- Task: catch what leaks from a disinfectant basin in a robot, hold at least 0.5 L on the level, and pass the rest to a hose.
- Datum: the top of an aluminium floor plate, at its centre; x across, y lengthwise. The plate is 120 mm long in y, between flanges 265 mm apart.
- The basin stands above, 180 x 260 mm at its top and slightly smaller below.
- Atomizers leave sideways over the tray during service. Their undersides pass 38 mm above the datum.
- The plate has M4 threads at x = ±113, y = ±35, and a 30 mm hole at x = −40, y = 0 for the drain fitting. That fitting has an M12 neck and a rubber overflow tube standing 12 mm above the tray's floor.
- A stick-on leak sensor, 26 mm across and 7 thick, reads through the tray from below.
- Cables run up past the plate's ends on the +x side, from x = 126 outward.
- Water-based disinfectant; 500 a year.

Area gives the volume, because the overflow tube limits the depth to 12 mm. A tray 212 x 272 mm at the mouth has a floor of about 204 x 264 mm inside, and × 12 mm that is over 0.6 L. It also reaches past the basin's walls on all sides.

A shallow tub without joints suits thermoforming: 3 mm ABS, 3° draft, rounded corners and nothing to seal but the drain hole.

It is 22 mm deep. On 25 mm spacers its rim stands 28 mm above the plate, so the atomizers pass 10 mm over it, and the tray's underside clears the plate by 6 mm. The leak sensor is thicker than that, so it sits under the part of the tray that overhangs the plate's end.

A 14 mm flange stiffens the rim and carries four 5 mm screw holes above the overflow's level. It makes the tray 240 mm wide, 6 mm clear of the cables. The drain has a 12.5 mm hole at x = −40.

The model, in FreeCAD:

```python
"""Drip tray, drawn mouth down. It is fitted turned over about x, with z = 0, the rim's face, 28 mm above the floor plate."""

import FreeCAD as App
import Part
from FreeCAD import Vector
from math import cos, radians, tan

WALL = 3  # formed sheet
CLEAR = {3: 3.4, 4: 4.5, 5: 5.5, 6: 6.6}  # ISO 273 medium


def mirrored(*points):
    """Each point and its twin across x = 0."""
    return [(side * x, y) for x, y in points for side in (-1, 1)]


def corners(x, y, about=(0, 0)):
    return [(about[0] + a, about[1] + b) for a, b in mirrored((x, -y), (x, y))]


TRIM = 15  # thickness of the plate under the tub's solid
TUB_CORNER = 22
TUB_EDGE = 10
TUB_ROOT = 3
TUB_DRAFT = 3
TRAY = (212, 272, 22)
TRAY_FLANGE = 14
TRAY_SCREWS = corners(113, 35)
TRAY_OUTLET = (-40, 0)
OVERFLOW_THREAD = 12


def rounded_rectangle(width, length, radius, z):
    x, y = width / 2 - radius, length / 2 - radius
    arcs = [
        Part.makeCircle(radius, Vector(a, b, z), Vector(0, 0, 1), start, start + 90)
        for a, b, start in ((x, y, 0), (-x, y, 90), (-x, -y, 180), (x, -y, 270))
    ]
    edges = []
    for arc, following in zip(arcs, arcs[1:] + arcs[:1]):
        edges += [arc, Part.makeLine(arc.Vertexes[-1].Point, following.Vertexes[0].Point)]
    return Part.Wire(edges)


def tub_body(size, inset=0, plate=100):
    """A formed tub, mouth down, on a plate whose top is the flange; with an inset, its tool."""
    width, length, height = size
    base = WALL - inset
    top = height - inset
    back = inset * (1 / cos(radians(TUB_DRAFT)) - tan(radians(TUB_DRAFT)))
    top_back = back + (top - base) * tan(radians(TUB_DRAFT))
    solid = Part.makeLoft(
        [rounded_rectangle(width - 2 * b, length - 2 * b, TUB_CORNER - b, z) for b, z in ((back, base), (top_back, top))],
        True,
        True,
    )
    box = Part.makeBox(
        width + 2 * plate,
        length + 2 * plate,
        TRIM + inset,
        Vector(-width / 2 - plate, -length / 2 - plate, base - TRIM - inset),
    )
    solid = solid.fuse(box).removeSplitter()

    edge = [e for e in solid.Edges if abs(e.CenterOfMass.z - top) < 1e-3]
    solid = solid.makeFillet(TUB_EDGE - inset, edge)
    root = [
        e
        for e in solid.Edges
        if abs(e.CenterOfMass.z - base) < 1e-3
        and abs(e.CenterOfMass.x) < width / 2 + 1
        and abs(e.CenterOfMass.y) < length / 2 + 1
    ]
    return solid.makeFillet(TUB_ROOT + inset, root)


def tub(size, flange):
    return tub_body(size, 0, flange).cut(tub_body(size, WALL))


TRAY_HOLES = [*[(x, y, CLEAR[4] + 0.5) for x, y in TRAY_SCREWS], (TRAY_OUTLET[0], -TRAY_OUTLET[1], OVERFLOW_THREAD + 0.5)]

tray = tub(TRAY, TRAY_FLANGE)
for x, y, diameter in TRAY_HOLES:
    tray = tray.cut(Part.makeCylinder(diameter / 2, TRAY[2] + 2, Vector(x, y, -1)))

result = tray
Part.show(result)
```
